Wet chips leave a machining centre's trough through this spout, pushed by an auger 86 mm in diameter that turns inside it at 15 rpm. It bridges 60 mm from the trough's end wall, 2 mm DC01 sheet with an 88 mm hole, to an 8 mm flange with an 89 mm hole, all on the auger's axis, and passes on the way through a 98 mm hole in the machine's sheet skirt. The chip chute hangs on that flange, about 30 kg when full and with its centre of mass 440 mm from the trough's wall; coolant must not leak out, and 120 spouts are needed a year.

The auger inside and the skirt's hole outside leave 12 mm on the diameter for wall and play. A tube of 95 x 3 mm fits: its 89 mm bore clears the auger by about 1.5 mm all round, and its outside passes the skirt without touching.

The bore is 1 mm wider than the trough's hole and equal to the flange's. On their way out, chips therefore meet no edge that could catch them.

The tube could also carry the chute alone. At the trough's wall that would be 30 x 9.81 x 440 = 129 N m, and with a section modulus of 19,300 mm³ the stress is 6.7 MPa. S235 takes that easily, so the tube itself needs no bracket.

The weak spot is the trough's 2 mm wall. As a flat plate clamped 100 mm from the auger's axis, with the tube as a stiff hub (factor 1.27), it would see 1.27 x 129,000 / (100 x 2²) = 410 MPa, and DC01 yields at 280 MPa or less. The trough welded behind it backs only the lower half, while the chute pulls at the top. The chute's designer is therefore asked for a foot to the floor under its centre of mass, about 460 mm high and adjustable by a screw, to carry the full 30 kg. It is set once the machine is level, so that the flanges meet flat before their screws are tightened. Even if the centre of mass then lies 50 mm off the foot, the wall sees at most 15 N m, or 47 MPa. Without its foot the chute must not hang on the spout.

It is sawn square from stock tube, 60 mm long. Both ends butt against flat faces and are welded, which also seals them, and it is painted afterwards.

The part in CadQuery (millimetres):

```python
"""Spout."""

import cadquery as cq

SHEET = 2
TROUGH_X = (-1440, 1130)
CHUTE_FLANGE_X = -1510


def ring(outer, inner, length):
    return cq.Workplane("XY").circle(outer / 2).circle(inner / 2).extrude(length)


result = ring(95, 89, TROUGH_X[0] - SHEET - CHUTE_FLANGE_X - 8)
```
